A standing figure of 345 g rests on two hollow, rigid legs with large boots, and this is the outer half of the left one, 60,000 a year. It meets the inner half, which hangs in the pelvis, in the plane x 21.5 (x from the figure's middle, y to the back, z from the table), where three 2.2 mm screws arrive at y 9, z 37.5, at y −8, z 10 and at y 24, z 11; between the halves lies a loose sole from z 0.5 to 3.1 with a V-shaped edge pointing outward at z 2.3, and a 16 mm ankle disc, 1.3 mm thick, is glued on with the middle of its outer face at (39.3, 12.2, 21.7), facing (1, 0.1, 0.19). At the knee two ribs of the inner half, 1.6 mm thick, reach 1.8 mm across the seam into this half, at y −3.5 and y 2.5, from z 42.2 to 49. The pelvis slopes up outward at 29° above the point x 11.5, z 51.3, the hand hangs outside x 35 above z 36, and a push on the head adds 12.5 N here.

With half the figure's weight, the load is about 14 N, so looks and moulding set the shape, not strength. The leg is a 2 mm ABS shell with 2° of draft on its gloss sides, drawn straight out from the parting plane.

Thigh, knee, shin and boot are one piece. The knee only looks like a joint, which saves a hinge and keeps the stance firm. The boot is about 84 mm long for a wide footing, and above z 36 the shin stays inside x 35 to clear the hand. The thigh's top is cut at 29° to follow the pelvis. The hollow under it ends level at z 54.6, since the core must draw, while the top rises outward to z 58.7. Left solid, about 4 mm of ABS would lie there, twice the shell's wall, and would be likely to leave a sink mark in the gloss skin. So a pocket is sunk into this hidden top, with its floor at z 55.6, its sides 2 mm inside the skin, and open toward the seam so that it draws. That leaves about 1 mm over the hollow, half the shell's wall, so that the floor does not mark the skin in its turn.

Three screw bosses stand inside. Each reaches 1.2 mm across the seam into the inner half and lines the halves up.

A groove round the boot's lower edge takes the sole's V, so closing the leg locks the sole without glue or screws. At the ankle a raised ring, 18.4 mm across, has a sunk seat for the disc with a small well in its middle.

CAD program (build123d, mm):

```python
"""Left leg outer."""

import functools
import math
from bisect import bisect
from itertools import accumulate
from build123d import *

WALL = 2
DRAFT = 0.7
SKIN_DRAFT = 2
END_DRAFT = 1
WEB_DRAFT = 0.55
PLAY = 0.1  # on each side of a piece that is shut in
SCREW_D = 2.2
PILOT_D, CLEAR_D, BOSS_D, WELL_D, WELL_BOSS_D = 1.7, 2.5, 4.4, 4.8, 7.4
SPIGOT, SCREW_SEAT = 1.2, 2.8  # beyond the parting plane: the boss's end, and the face under the screw's head
LEG_X = 21.5
WELT = [(0.5, -39.3, 43.5, 18.8, 21.2, 3.2, 0), (1.4, -40, 44.2, 19.5, 21.9, 3.2, 0), (10.7, -39.6, 43.8, 19.5, 21.7, 3.2, -4)]
INSTEP = [WELT[-1], (15, -35, 41.5, 18.7, 20.2, 3.2, -1), (18.8, -28, 38, 16.6, 17.5, 3.4, 3), (20.5, -20.8, 34.5, 14, 14.8, 4.5, 6)]
SHIN = [(23.2, -19.6, 33.5, 13.8, 14.2, 4.5, 6), (25, -21, 35.3, 15.2, 15.6, 4.5, 6), (39.8, -17.3, 23, 13, 12.6, 4.5, -2), (44.8, -12, 14.5, 7.5, 7.5, 4, 0)]
KNEE = [(45.1, -9.5, 12, 4, 4, 4, 0), (46.2, -9.5, 12, 4, 4, 4, 0)]
THIGH = [(46.5, -12, 15.5, 8.5, 8, 3.5, 0), (48.5, -12.4, 16, 10.3, 8.2, 3.5, 0), (58.8, -8.5, 12, 6, 5.5, 3.5, 0)]
BOOT_LEVELS, THIGH_LEVELS = [10, 12.5, 15, 17.3, 19.3, 23.8, 25.8, 39, 43], [48.3, 49.5, 54.6]
THIGH_SLOPE = ((11.5, 51.3), 29)  # a point on the top of the thigh, and its angle
THIGH_POCKET = [55.6, 59]  # levels of the pocket in that top: its floor, 1 above the hollow, and clear above the thigh
KNUCKLE_Y, KNUCKLE_Z = -10.4, 45.3
KNUCKLE = [(0, 4.9), (1.4, 4.8), (1.5, 4), (3.6, 3.9), (4.2, 2.8)]  # (distance from the seam, diameter)
KNEE_RIBS, KNEE_RIB, KNEE_RIB_Z = (-3.5, 2.5), 1.6, (42.2, 49)
ANKLE_AT, ANKLE_WAY, ANKLE_D, ANKLE_RING_D, ANKLE_THICK = (39.3, 12.2, 21.7), (1, 0.1, 0.19), 16, 18.4, 1.3
LEG_SCREWS = [(9, 37.5), (-8, 10), (24, 11)]
HIP_X, HIP_DEPTH, HIP_NECK, HIP_SHELF, HIP_TOP = 14, 14, 9, (62.6, 63.5), 66  # peg in the pelvis
HIP_SCREW, HIP_LUG_Y, HIP_LUG_WIDTH = (9.5, 59), (4.5, 6.9), 6  # a forked lug on the peg is screwed to the torso's back
SOLE_EDGE = [(0.5, 3), (1.5, 3), (2.3, 1.85), (3.1, 2.85)]  # (z, distance from the outside)
X, Y, Z = Vector(1, 0, 0), Vector(0, 1, 0), Vector(0, 0, 1)


def tan(angle):
    return math.tan(math.radians(angle))


def ease(t):
    return (t := min(max(t, 0), 1)) ** 2 * (3 - 2 * t)


def block(x, y, z, along="z", draft=0.0):
    """A box between limits. It has these sizes at the first limit of the axis `along`, and widens from there by the draft."""
    k, spans = "xyz".index(along), [x, y, z]
    (u0, u1), (v0, v1) = sorted(spans[(k + 1) % 3]), sorted(spans[(k + 2) % 3])
    ends = []
    for w, g in zip(spans[k], (0, abs(spans[k][1] - spans[k][0]) * tan(draft))):
        corners = [(w, u0 - g, v0 - g), (w, u1 + g, v0 - g), (w, u1 + g, v1 + g), (w, u0 - g, v1 + g)]
        ends.append([tuple(c[(i - k) % 3] for i in range(3)) for c in corners])
    a, b = ends
    return Solid(Shell([Face(Wire.make_polygon(p)) for p in (a, b, *([a[i - 1], a[i], b[i], b[i - 1]] for i in range(4)))])).fix()


def rod(at, way, *stations):
    """A round feature along `way`, revolved through stations of (distance, diameter)."""
    outline = [(0, 0, stations[0][0]), *((d / 2, 0, s) for s, d in stations), (0, 0, stations[-1][0])]
    return Solid.revolve(Face(Wire.make_polygon(outline)), 360, Axis.Z).transform_shape(Plane(at, z_dir=way).reverse_transform)


def prism(outline, along, limits):
    """An outline in (y, z), (x, z) or (x, y), extruded along x, y or z between two limits."""
    k = "xyz".index(along)
    return Solid.extrude(Face(Wire.make_polygon([(*p[:k], limits[0], *p[k:]) for p in outline])), (X, Y, Z)[k] * (limits[1] - limits[0]))


def boss(at, way, length, d=BOSS_D, start=0.0):
    """A drafted boss with its end at `at` and its root along `way`."""
    return rod(at, way, (start, d + 2 * start * tan(DRAFT)), (length, d + 2 * length * tan(DRAFT)))


def pilot(at, way, depth, d=PILOT_D):
    """The cored hole of a thread-forming screw, with its lead-in."""
    return rod(at, way, (-0.5, SCREW_D), (0, SCREW_D), (0.4, d + 0.06), (depth, d + 0.06 - 2 * depth * tan(0.55)))


def screw_well(at, way, length):
    """Seen from the parting plane: the socket for the facing boss, the screw's hole, and the well for its head."""
    return rod(at, way, (-0.5, BOSS_D + 0.6), (0, BOSS_D + 0.6), (0.3, BOSS_D + 2 * PLAY), (SPIGOT, BOSS_D + PLAY), (SPIGOT, CLEAR_D),
               (SCREW_SEAT, CLEAR_D), (SCREW_SEAT, WELL_D), (length, WELL_D + 2 * (length - SCREW_SEAT) * tan(DRAFT)))


def spigot(at, way):
    """The end of a boss, which crosses the parting plane into its socket."""
    return rod(at, way, (-0.5, BOSS_D - PLAY), (SPIGOT - 0.3, BOSS_D - PLAY), (SPIGOT, BOSS_D - 0.6))


def fork(at, way, length):
    """A screw's hole along y that is open toward `way`, so that the mould needs no slide for it."""
    slot = block((-CLEAR_D / 2, CLEAR_D / 2), (-length, length), (0, 8), "z", DRAFT)
    return slot.transform_shape(Plane(at, x_dir=Y.cross(way), z_dir=way).reverse_transform) + rod(at, Y, (-length, CLEAR_D), (length, CLEAR_D))


def graded(rows, step):
    """Rows at even steps, on curves that pass through the given ones and never overshoot them."""
    if len(rows) < 3:
        return list(rows)
    steps = [math.hypot(b[0] - a[0], max(abs(v - u) for u, v in zip(a[1:4], b[1:4]))) for a, b in zip(rows, rows[1:])]
    rates = [[(v - u) / h for u, v in zip(a, b)] for a, b, h in zip(rows, rows[1:], steps)]
    slopes = [rates[0], *([2 * p * q / (p + q) if p * q > 0 else 0 for p, q in zip(a, b)] for a, b in zip(rates, rates[1:])), rates[-1]]
    out, count = [], max(round(sum(steps) / step), 5)
    for i in range(1, count):
        s, k = i * sum(steps) / count, 0
        while s > steps[k]:
            s, k = s - steps[k], k + 1
        t, h = s / steps[k], steps[k]
        out.append(tuple((1 + 2 * t) * (1 - t) ** 2 * a + t * (1 - t) ** 2 * h * p + t * t * (3 - 2 * t) * b + t * t * (t - 1) * h * q
                         for a, b, p, q in zip(rows[k], rows[k + 1], slopes[k], slopes[k + 1])))
    return [rows[0], *out, rows[-1]]


def arch(row, place, count, roof=0.0, past=0.0):
    """The outline of one row. It leans in from the parting plane by the draft; roof slopes an end row."""
    z, u0, u1, depth, n, slope = row
    half, lean = (u1 - u0) / 2, tan(SKIN_DRAFT) * depth
    fine = []
    for k in range(241):
        c, s = math.cos(k * math.pi / 240), math.sin(k * math.pi / 240) ** (2 / n) if 0 < k < 240 else 0
        fine.append(Vector((u0 + u1) / 2 - (half - lean * s) * math.copysign(abs(c) ** (2 / n), c), (depth + past) * s - past))
    run = [0, *accumulate((b - a).length for a, b in zip(fine, fine[1:]))]
    spots = [(bisect(run, s := run[-1] * k / count) - 1, s) for k in range(1, count)]
    flat = [fine[0], *(fine[i] + (fine[i + 1] - fine[i]) * ((s - run[i]) / (run[i + 1] - run[i])) for i, s in spots), fine[-1]]
    pull = (place(u0, 1, z, 0) - place(u0, 0, z, 0)).normalized()

    def spot(p):
        point = place(p.X, p.Y, z, slope)
        return point + Z * (roof * (point - place(p.X, 0, z, slope)).dot(pull))

    ways = [(spot(p + Vector(turn * lean, depth).normalized() * 0.01) - spot(p)) * (turn * 100 * run[-1] / count) for p, turn in ((flat[0], 1), (flat[-1], -1))]
    return Edge.make_spline([spot(p) for p in flat], ways, parameters=list(range(count + 1)), scale=False)


def half_body(zones, place, count=12, step=2.5, past=0.0):
    """The solid on one side of the parting plane, lofted zone by zone; past carries it beyond that plane."""
    zones = [graded(z, step) for z in zones]
    roofs = {zones[0][0]: tan(END_DRAFT), zones[-1][-1]: -tan(END_DRAFT)}
    lines = [[arch(r, place, count, roofs.get(r, 0), past) for r in z] for z in zones]
    faces = [Shell.make_loft([Wire([e]) for e in z], ruled=len(z) == 2).face() for z in lines]
    ends = [lines[0][0], lines[-1][-1]]
    chords = [Edge.make_line(e @ 0, e @ 1) for e in ends]
    pull = (place(0, 1, 0, 0) - place(0, 0, 0, 0)).normalized()
    rim = [e for f in faces for e in f.edges() if abs((e @ 0.5 - ends[0] @ 0).dot(pull)) < 1e-3]
    return Solid(Shell([*faces, *(Face(Wire([e, c])) for e, c in zip(ends, chords)), Face(Wire.combine([*rim, *chords], 1e-3)[0])])).fix()


def inset(zones, wall, levels):
    """Rows at the given levels that lie a wall's thickness inside the skin (outside it, for a negative wall)."""
    rows = [r for z in zones for r in graded(z, 1.0)]

    def at(z):
        k = min(max(bisect([r[0] for r in rows], z) - 1, 0), len(rows) - 2)
        t = min(max((z - rows[k][0]) / (rows[k + 1][0] - rows[k][0] or 1), 0), 1)
        return [a + (b - a) * t for a, b in zip(rows[k], rows[k + 1])]

    low, high = (min, max) if wall > 0 else (max, min)
    out = []
    for z in levels:
        near = [(at(z + wall * math.sin(a)), wall * math.cos(a)) for a in (k * math.pi / 24 for k in range(-11, 12))]
        out.append((z, high(r[1] + w for r, w in near), low(r[2] - w for r, w in near), low(r[3] - w for r, w in near), *at(z)[4:]))
    return out


def stepped(rows):
    """Each pair of rows as a straight zone."""
    return [list(pair) for pair in zip(rows, rows[1:])]


def nearer(levels, by):
    """The levels of a room whose floor and ceiling are thinner by so much."""
    return [levels[0] - by, *levels[1:-1], levels[-1] + by]


def leg_place(side):
    """Rows to space: the foot narrows toward the heel, and its creases slope."""
    def place(y, reach, z, fall):
        narrow = (0.3 if side > 0 else 0.03) * ease((y + 20) / 75) * ease((34 - z) / 30)
        return Vector(LEG_X + side * reach * (1 - narrow * (reach > 0)), y, z - fall / 100 * y)
    return place


def leg_zones(side):
    zones = [*stepped(WELT), INSTEP, *stepped([INSTEP[-1], *SHIN, *KNEE, *THIGH])]
    return [[(z, y0, y1, inner if side < 0 else outer, n, fall) for z, y0, y1, inner, outer, n, fall in zone] for zone in zones]


def welt_row(side, z, gap):
    """A level row, `gap` inside the wall round the sole."""
    _, y0, y1, inner, outer, n, _ = WELT[1]
    return z, y0 + gap, y1 - gap, (inner if side < 0 else outer) - gap * (1.15 if side > 0 else 1), n, 0


def above_thigh(gap=0.0):
    """All that lies above the sloping top of the thigh, which follows the pelvis."""
    (x, z), angle = THIGH_SLOPE
    return prism([(0, z - gap - x * tan(angle)), (40, z - gap + (40 - x) * tan(angle)), (40, 80), (0, 80)], "y", (-16, 20)) & block((8, 32), (-20, 25), (47.5, 85))


def hip_peg(wall=0.0):
    """The peg that the pelvis shuts in, or the room in it."""
    x, (low, high) = (LEG_X + bool(wall), HIP_X + wall), HIP_SHELF
    parts = [(HIP_DEPTH, (50 + wall, low - 0.25 - wall)), (HIP_NECK, (low - 3, HIP_TOP - 0.1 - wall))] + [(HIP_DEPTH, (high + 0.15, HIP_TOP))] * (not wall)
    return [block(x, (wall - depth / 2, depth / 2 - wall), z, "x", -0.55) for depth, z in parts]


def hip_lug():
    """The fork by which the peg is screwed to the torso's back."""
    (x, z), (front, back) = HIP_SCREW, HIP_LUG_Y
    lug = block((x - 3, HIP_X + 0.5), (front + 0.03, back - 0.03), (z - HIP_LUG_WIDTH / 2, z + HIP_LUG_WIDTH / 2), "x", WEB_DRAFT)
    return lug - fork((x, back, z), -X, 4)


def ankle_plane(depth=0.0):
    return Plane(ANKLE_AT, z_dir=ANKLE_WAY).offset(-depth)


def leg_room(side, wall=WALL):
    zones, less = leg_zones(side), WALL - wall
    groove = [(-1, SOLE_EDGE[0][1]), *SOLE_EDGE[1:], (3.7, SOLE_EDGE[-1][1]), (4.9, WALL)]
    boot = [*(welt_row(side, z, gap - less) for z, gap in groove), *inset(zones, wall, nearer(BOOT_LEVELS, less))]
    with BuildPart() as room:
        add(half_body(stepped(inset(zones, wall, nearer(THIGH_LEVELS, less))), leg_place(side), past=1))
        add(above_thigh(wall * 1.15), mode=Mode.SUBTRACT)
        add(half_body(stepped(boot), leg_place(side), count=24, past=1))
        _, y0, y1, reach, *_ = KNEE[0]
        add(block((LEG_X - side, LEG_X + side * (reach - wall)), (y0 + wall + 1, y1 - wall - 1), (42, 49.2), "x", -END_DRAFT))
        if side < 0:
            add(hip_peg(wall))
        else:
            add(boss((45, *ANKLE_AT[1:]), -X, 20, ANKLE_RING_D - 2 * wall).split(ankle_plane(ANKLE_THICK - 0.4 + wall), Keep.BOTTOM))
    return room.part


@functools.cache
def leg_half(side):
    way, screws = X * side, [(LEG_X, y, z) for y, z in LEG_SCREWS]
    ribs = [block((LEG_X + 1.8, LEG_X - 16), (y - KNEE_RIB / 2, y + KNEE_RIB / 2), KNEE_RIB_Z, "x", DRAFT) for y in KNEE_RIBS if side < 0]  # they reach into the outer half
    with BuildPart() as half:
        add(half_body(leg_zones(side), leg_place(side), count=24))
        add(above_thigh(), mode=Mode.SUBTRACT)
        add(rod((LEG_X, KNUCKLE_Y, KNUCKLE_Z), way, *KNUCKLE))
        if side < 0:
            add([*hip_peg(), hip_lug()])
            lead_in = block((LEG_X + 1, HIP_X - 1), (-0.75, 0.75), (-0.75, 0.75), "x", DRAFT).rotate(Axis.X, 45)  # of the groove for the shelf
            add([lead_in.translate((0, s * HIP_DEPTH / 2, sum(HIP_SHELF) / 2)) for s in (-1, 1)], mode=Mode.SUBTRACT)
        else:
            add(boss((45, *ANKLE_AT[1:]), -X, 14, ANKLE_RING_D).split(ankle_plane(0.4), Keep.BOTTOM))
        add(leg_room(side) - [boss(at, way, 25, BOSS_D if side > 0 else WELL_BOSS_D, -2) for at in screws] - ribs, mode=Mode.SUBTRACT)
        if side < 0:
            add([rib & block((LEG_X - 1, LEG_X + 3), (-20, 20), (30, 60)) for rib in ribs])
            add([screw_well(at, way, 25) for at in screws], mode=Mode.SUBTRACT)
        else:
            add([spigot(at, -X) for at in screws])
            add(half_body([inset(leg_zones(side), WALL, THIGH_POCKET)], leg_place(side), past=1), mode=Mode.SUBTRACT)  # spares the gloss skin a sink mark
            add([pilot((LEG_X - SPIGOT, y, z), X, 11.5 if z > 30 else 15.5) for y, z in LEG_SCREWS], mode=Mode.SUBTRACT)
            add(rod(ankle_plane(ANKLE_THICK).origin, ANKLE_WAY, (-0.5, 2.4), (0, 3.4), (0, ANKLE_D - 0.5), (2, ANKLE_D + 0.6)), mode=Mode.SUBTRACT)
    return half.part


result = leg_half(1)
```
